This arm joins the saddle of a scissor car jack to the elbow, 235 mm from pin to pivot, and carries 14.3 kN in compression while it swings from 4 to 60 degrees. At the saddle it turns on a 12 mm pin between cheeks 39.6 mm apart. It has a 3 mm toothed plate inside each wall, repeats that plate's three teeth (ten to the circle, pitch radius 20 mm), and meshes with a like arm turned end for end, 40 mm away. At the elbow it lies inside a lower arm with 39.6 mm between its walls, on a stepped pivot of 28 mm on one side and 17 mm on the other. A thrust bearing of 34 mm diameter sits between its ears, 13 to 25 mm outward of the pivot on the level screw axis. The folded jack shows this arm's back, which takes a 92 x 27 mm label; 200,000 a year.

Bearing and neighbours pin the width from both sides. Walls 35 mm apart clear the 34 mm bearing by 0.5 mm a side, and 2 mm sheet makes 39 mm outside, 0.3 mm a side inside cheeks and lower arm.

The arm is a channel open downward, in S355 from a progressive die. Its elbow hole on the small journal carries 7.2 kN / (17 x 2 mm) = 212 MPa, well under the 355 MPa yield. Ears of 20 mm radius surround the pivot.

The web stops 24 mm short of the elbow, because at 60 degrees one carried on to the elbow would run into the bearing. Between its bends it is flat for 29 mm, enough for the label, and the two 10 mm holes lie nearer the saddle so that the label's place stays whole. The 16 mm tongue at the saddle end is what remains of the strip's carrier. The two walls' teeth are set half a pitch apart, so one die makes both arms of a jack.

CAD program (CadQuery, mm):

```python
"""Upper arm."""

from math import acos, asin, atan2, cos, degrees, hypot, pi, radians, sin, sqrt, tan
import cadquery as cq

ARM_L = 235
PIN_X = 20  # half the distance between two pins, and the pitch radius of the teeth
HOLE_PLAY = 0.3
PIN_D = 12
SHEET, BEND_R = 2, 3
BEND_OUT = BEND_R + SHEET
WIDTH, PIN_DEPTH, ELBOW_DEPTH = 39, 16.5, 20
PIN_EDGE, ELBOW_EDGE, EDGE_SHORT, EAR_R = 13, 12, 35, 20
WEB_START, WEB_SHORT, WEB_HOLES, BARREL_SIDE = 9, 24, (33, 97), 1
EDGE_START, HUB_ANGLE = 15, 55  # where the straight edge begins, and where the wall leaves the hub
WEB_HOLE_D = 10
TONGUE_W, TONGUE_L = 16, 10
TEETH, SECTOR_TEETH, FIRST_TOOTH = 10, 3, -9  # stub teeth of module 4
PRESSURE_ANGLE, BACKLASH, TIP_R, ROOT_R, TIP_FILLET, ROOT_FILLET = 25, 0.3, 23, 16.3, 1, 1.5  # backlash of each sector
BARREL_D = 28
JOURNAL_D = 17

# The elbow's centre on a wall whose pin lies at the origin and whose web runs along x
RISE = ELBOW_DEPTH - PIN_DEPTH
ELBOW = cq.Vector(sqrt(ARM_L**2 - RISE**2), RISE)
SLANT = degrees(asin(RISE / ARM_L))  # the angle between the web and the line from pin to elbow


def polar(r, angle):
    return cq.Vector(r * cos(radians(angle)), r * sin(radians(angle)))


def tooth():
    """An involute tooth that points along +x."""
    pitch_roll = radians(PRESSURE_ANGLE)
    base_r = PIN_X * cos(pitch_roll)

    def flank(r, side):
        roll = acos(min(1, base_r / r))
        half = pi / (2 * TEETH) - BACKLASH / (2 * PIN_X) + tan(pitch_roll) - pitch_roll - tan(roll) + roll
        return polar(r, side * degrees(half))

    return (
        cq.Workplane("XY")
        .polyline([(0, flank(base_r, 1).y), (0, flank(base_r, -1).y), flank(base_r, -1)])
        .threePointArc(flank(PIN_X, -1), flank(TIP_R, -1))
        .lineTo(flank(TIP_R, 1).x, flank(TIP_R, 1).y)
        .threePointArc(flank(PIN_X, 1), flank(base_r, 1))
        .close()
        .extrude(SHEET)
        .edges("|Z and >X")
        .fillet(TIP_FILLET)
    )


def hub(angle):
    """A hub with its teeth, of which the middle one points along the angle."""
    pitch = 360 / TEETH
    body = cq.Workplane("XY").circle(ROOT_R).extrude(SHEET)
    for i in range(SECTOR_TEETH):
        body = body.union(tooth().rotate((0, 0, 0), (0, 0, 1), (i - (SECTOR_TEETH - 1) / 2) * pitch))
    return (
        body.edges("|Z")
        .filter(lambda e: abs(hypot(e.Center().x, e.Center().y) - ROOT_R) < 0.01 and e.Center().x > 0)
        .fillet(ROOT_FILLET)
        .rotate((0, 0, 0), (0, 0, 1), angle)
    )


def teeth_angle(side):
    """Where a wall's middle tooth points. The teeth of the two walls lie half a pitch apart, so that like arms mesh."""
    return 180 + SLANT - FIRST_TOOTH - (SECTOR_TEETH - 1 + (side > 0)) * 180 / TEETH


def wall(side):
    """One side wall, lying flat on the XY plane."""
    base = BEND_OUT - PIN_DEPTH
    reach = cq.Vector(-EDGE_SHORT, ELBOW_EDGE)
    ear_top = ELBOW + polar(EAR_R, degrees(atan2(reach.y, reach.x) - acos(EAR_R / reach.Length)))
    ear_start = ELBOW.x - sqrt(EAR_R**2 - (ELBOW.y - base) ** 2)
    plate = (
        cq.Workplane("XY")
        .moveTo(0, base)
        .lineTo(ear_start, base)
        .threePointArc((ELBOW.x + EAR_R, ELBOW.y), ear_top)
        .lineTo(ELBOW.x + reach.x, ELBOW.y + reach.y)
        .lineTo(EDGE_START, PIN_EDGE)
        .lineTo(polar(ROOT_R, HUB_ANGLE).x, polar(ROOT_R, HUB_ANGLE).y)
        .lineTo(0, 0)
        .close()
        .extrude(SHEET)
    )
    below = cq.Workplane("XY").box(3 * ROOT_R, ROOT_R, SHEET, centered=(True, False, False)).translate((0, base - ROOT_R, 0))
    elbow_d = BARREL_D if side == BARREL_SIDE else JOURNAL_D
    holes = (
        cq.Workplane("XY")
        .circle((PIN_D + HOLE_PLAY) / 2)
        .moveTo(ELBOW.x, ELBOW.y)
        .circle((elbow_d + HOLE_PLAY) / 2)
        .extrude(SHEET)
    )
    return hub(teeth_angle(side)).cut(below).union(plate).cut(holes)


def trough(width, bend_r):
    """A bar as long as the web, with its lower edges rounded."""
    return (
        cq.Workplane("XY")
        .box(ELBOW.x - WEB_SHORT - WEB_START, width, 2 * BEND_OUT, centered=(False, True, False))
        .edges("|X and <Z")
        .fillet(bend_r)
        .translate((WEB_START, 0, -PIN_DEPTH))
    )


def channel():
    """Web and both walls of an arm, open toward +z, with its pin on the y axis."""
    part = trough(WIDTH, BEND_OUT).cut(trough(WIDTH - 2 * SHEET, BEND_R).translate((0, 0, SHEET)))
    part = part.cut(
        cq.Workplane("XY", origin=(0, 0, -PIN_DEPTH))
        .pushPoints([(x, 0) for x in WEB_HOLES])
        .circle(WEB_HOLE_D / 2)
        .extrude(SHEET)
    )
    for side in (-1, 1):
        outer = WIDTH / 2 if side > 0 else SHEET - WIDTH / 2
        part = part.union(wall(side).rotate((0, 0, 0), (1, 0, 0), 90).translate((0, outer, 0)))
    return part


tongue = (
    cq.Workplane("XY", origin=(WEB_START, 0, -PIN_DEPTH))
    .rect(2 * TONGUE_L, TONGUE_W)
    .extrude(SHEET)
)

result = channel().union(tongue)
```
